A camera sits on the lower bar of its frame, and accessory rods run forward below that bar. The lens's widest ring would hit a rod, so this part goes under the camera. Datum: the camera screw's axis at the bar's top face; y points backward.

- Bar: 8 mm thick, 34 mm wide, from y = −25 to 9.
- Rods: 15 mm thick, at x = ±30, centred 11 mm below the bar.
- Lens: axis 38 mm above the camera's base, at x = −9; ring 120 mm across.
- The rod clamp under the bar has two M6 threads at x = ±14, y = −16. Its screws pass down through this part and the bar, and the camera's flat base covers them.
- The camera screw comes from below: 22.2 mm long, over a 1.6 mm washer, 4 to 5.5 mm of it in the camera.
- Camera 1.3 kg. 1,500 a year.

Height is the one size that matters. The nearer rod lies 30 − 9 = 21 mm beside the lens axis. Ring and rod touch when their centres are 60 + 7.5 = 67.5 mm apart, which means 64.2 mm vertically. Without the part there are 38 + 8 + 11 = 57 mm, so at least 7.2 mm is missing.

An 8 mm plate gives 65 mm and leaves 0.8 mm of air. It also leaves 22.2 − 1.6 − 8 − 8 = 4.6 mm of screw in the camera, within the limits.

So the part is a flat piece of 8 mm aluminium 6061-T6, laser cut, 70 × 34 mm, as wide as the bar and with 4 mm corners. It has three 6.6 mm holes. The two for the clamp's screws are countersunk on top, so that the camera's base lies flat over the heads. It is tumbled and anodised black.

CAD program (OpenSCAD, mm):

```openscad
// Riser. The origin is the middle of its underside, on the bar's top face; the camera screw's axis, the brief's datum, stands at y = 8.

$fn = 96;
eps = 0.01;

SCREW = 6;
CLEARANCE = 6.6;
RISER = [70, 34, 8];
CORNER = 4;
RISER_SCREWS = 28;

// Holes up from z = 0.
module drill(points, d, depth) {
    for (p = points)
        translate([p[0], p[1], -eps])
            cylinder(d = d, h = depth + 2 * eps);
}

// Seats for ISO 10642 heads in the upward face at height z.
module countersink(z, points, screw) {
    r = 1.12 * screw;
    for (p = points)
        translate([p[0], p[1], z - r])
            cylinder(r1 = 0, r2 = r + eps, h = r + eps);
}

CAMERA_SCREW = [0, 8];
CLAMP_Y = -8;

screws = [for (x = [-1, 1]) [x * RISER_SCREWS / 2, CLAMP_Y]];

module riser() {
    difference() {
        linear_extrude(RISER[2])
            offset(r = CORNER)
                square([RISER[0] - 2 * CORNER, RISER[1] - 2 * CORNER], center = true);
        drill([each screws, CAMERA_SCREW], CLEARANCE, RISER[2]);
        countersink(RISER[2], screws, SCREW);
    }
}

riser();
```
